A rover's controllers need a dust-tight housing, open on top for a screwed, gasketed lid. It stands on an aluminium plate that takes their heat. Datum: middle of its underside, x rearward, in mm.

- M3 screws pass through its floor into the plate:
  - controllers: x −61 and 5, y ±45, ±90, ±135;
  - converter: x −58 and 2, y 0;
  - computer: x 56, y −35 and 63;
  - fuse block: x 42, y 67 and 161, its ears reaching y 165.5;
  - circuit board: x 19 and 81, y −160 and −68.
- Front wall, 20 up: M16 sockets at y −135, ±45; M25 at y ±90, 135. An M25 gland at y 0, 49 up.
- Rear wall, 20 up: M16 fittings at y 72, 110, 148. M25 glands at y ±118, 49 up.
- M25 lock nuts are 32 across flats.
- Free space: x up to 110, y ±198.
- One a year.

One housing a year, with 46 holes, suits a laser and a press brake. I use 1.5 mm 5052-H32, which bends without cracking.

The tray is 190 × 340 × 70 mm. The fuse block's ears set the length, since the end walls' inner faces lie at y ±168.5. The upper glands set the height: 49 mm plus half a lock nut, over its corners, comes to about 67.

The floor lies flat on the plate. Every module is screwed through it, so heat passes straight down and the same screws hold the tray.

Each wall ends in a 14 mm flange turned outward. That gives the gasket a flat seat and keeps the opening clear for hands. Twelve 4.2 mm holes take clinch nuts for the lid, since 1.5 mm is too thin for a thread. The rear flange ends at x 109, inside the limit.

Eight bends form the tray. Its corners stay open for the brake and are closed with sealant.

CAD program (build123d, mm):

```python
"""Electronics tray."""

import functools
import math
from build123d import *

def polar(length, angle, start=(0, 0)):
    return (start[0] + length * math.cos(math.radians(angle)), start[1] + length * math.sin(math.radians(angle)))


CLEAR = {3: 3.4, 4: 4.5, 5: 5.5, 8: 9}  # ISO 273 medium
FLOOR_Z = 80
BELLY_T = 3
BELLY_Z = FLOOR_Z + 10 + BELLY_T
BOX_X = 190
BOX = (190, 340, 70)
BOX_T = 1.5
BOX_FLANGE = 14
BOX_FRONT = BOX_X - BOX[0] / 2
BOX_REAR = BOX_X + BOX[0] / 2
LID_BOLTS = [(s * (BOX[0] / 2 + 7.5), 82 * k) for s in (-1, 1) for k in range(-2, 3)] + [(0, s * (BOX[1] / 2 + 7.5)) for s in (-1, 1)]
CONTROLLER_YS = {"tip": -135, "left drive": -90, "left lift": -45, "right lift": 45, "right drive": 90, "loop": 135}
CONTROLLER_X, GLAND_Z, LOOM_Z, LOOM_Y = 162, 113, 142, 118
MODULES = {"Motor controller": (56, 30, 24), "Computer": (88, 60, 26), "Fuse block": (84, 48, 28), "Converter": (50, 28, 18),
           "Contactor": (54, 40, 48), "Main fuse": (56, 24, 22), "Shunt": (60, 24, 28)}  # length, width, height
EAR = 5
BOARD_AT = (240, -114)
BOARD_HOLES = (92, 62)
INSIDE_BOX = [("Motor controller", CONTROLLER_X, y, 0) for y in CONTROLLER_YS.values()] + [("Converter", CONTROLLER_X, 0, 0), ("Computer", 246, 14, 90), ("Fuse block", 232, 114, 90)]
FEED_Y, RETURN_Y = 110, 148
BOARD_SPOTS = [(BOARD_AT[0] + a * BOARD_HOLES[1] / 2, BOARD_AT[1] + b * BOARD_HOLES[0] / 2) for a in (-1, 1) for b in (-1, 1)]
MOTOR_CABLE = 10
LIGHT_MOTOR_CABLE = 7
CONNECTORS = {"Large": (25, MOTOR_CABLE), "Small": (16, LIGHT_MOTOR_CABLE)}  # thread and cable of the motors' sockets
CONNECTOR_OF = {name: "Small" if name == "tip" or "lift" in name else "Large" for name in CONTROLLER_YS}


def ear_spots(name, x, y, turn):
    return [polar(s * (MODULES[name][0] / 2 + EAR), turn, (x, y)) for s in (-1, 1)]


FROM_BASE = (Align.CENTER, Align.CENTER, Align.MIN)


def drill(spots, d, along, length):
    """Holes in the part at hand, each with its middle at a spot."""
    with Locations(*[Plane(spot, z_dir=along) for spot in spots]):
        Cylinder(d / 2, length, mode=Mode.SUBTRACT)


def bent_section(points, t, radius):
    """The section of bent sheet: one face runs through the points, the metal lies to their left."""
    line = [Vector(p) for p in points]
    ways = [(b - a).normalized() for a, b in zip(line, line[1:])]
    lefts = [Vector(-w.Y, w.X) for w in (ways[0], *ways, ways[-1])]
    other = [p + (a + b) * (t / (1 + a.dot(b))) for p, a, b in zip(line, lefts, lefts[1:])]
    with BuildSketch() as section:
        Polygon(*line, *other[::-1], align=None)
        for k, (a, b) in enumerate(zip(ways, ways[1:]), 1):
            outer, inner = (line[k], other[k]) if a.cross(b).Z > 0 else (other[k], line[k])
            fillet(section.vertices().sort_by_distance(outer)[0], radius + t)
            fillet(section.vertices().sort_by_distance(inner)[0], radius)
    return section.sketch


BOX_SPOTS = [spot for module in INSIDE_BOX for spot in ear_spots(*module)] + BOARD_SPOTS
CLINCH = {3: (4.2, 6.3, 1.5), 4: (5.4, 7.9, 2)}  # self-clinching nuts: hole, diameter, height
MOTOR_SOCKETS = {size: [(BOX_FRONT, y, GLAND_Z) for name, y in CONTROLLER_YS.items() if CONNECTOR_OF[name] == size] for size in CONNECTORS}
POWER_GLANDS = [(BOX_REAR, y, GLAND_Z) for y in (FEED_Y, RETURN_Y)]
LOOM_GLANDS = [(BOX_FRONT, 0, LOOM_Z), (BOX_REAR, -LOOM_Y, LOOM_Z), (BOX_REAR, LOOM_Y, LOOM_Z)]
VENT = (BOX_REAR, 72, GLAND_Z)


@functools.cache
def make_electronics_tray():
    """About the middle of its underside."""
    reach, (long_x, long_y, high) = 2 * BOX_T, BOX
    wall = bent_section([(-reach - 2, 0), (0, 0), (0, high - BOX_T), (BOX_FLANGE, high - BOX_T)], BOX_T, BOX_T)
    with BuildPart() as tray:
        Box(long_x - 2 * reach, long_y - 2 * reach, BOX_T, align=FROM_BASE)
        for turn, out, length, lap in ((0, long_x, long_y, reach), (90, long_y, long_x, BOX_T - 0.3), (180, long_x, long_y, reach), (270, long_y, long_x, BOX_T - 0.3)):
            edge = Plane(polar(out / 2, turn), x_dir=polar(1, turn), z_dir=polar(1, turn - 90))
            extrude(edge * wall, amount=length / 2 - reach - 1, both=True)
            with Locations(edge * Pos(-BOX_T / 2, high / 2)):
                Box(BOX_T, high - 2 * reach - 3, length - 2 * reach + 2 * lap)
        with GridLocations(long_x + BOX_FLANGE + reach, 0, 2, 1):
            with Locations((0, 0, high - BOX_T / 2)):
                Box(BOX_FLANGE - reach, long_y + 2 * BOX_FLANGE, BOX_T)
        drill([(x - BOX_X, y, 0) for x, y in BOX_SPOTS], CLEAR[3], (0, 0, 1), 2 * BOX_T)
        drill([(x, y, high) for x, y in LID_BOLTS], CLINCH[3][0], (0, 0, 1), 2 * BOX_T)
        for spots, d in ((MOTOR_SOCKETS["Small"] + POWER_GLANDS + [VENT], 16.2), (MOTOR_SOCKETS["Large"] + LOOM_GLANDS, 25.2)):
            drill([(x - BOX_X, y, z - BELLY_Z) for x, y, z in spots], d, (1, 0, 0), 2 * BOX_T)
    return tray.part


result = make_electronics_tray()
```
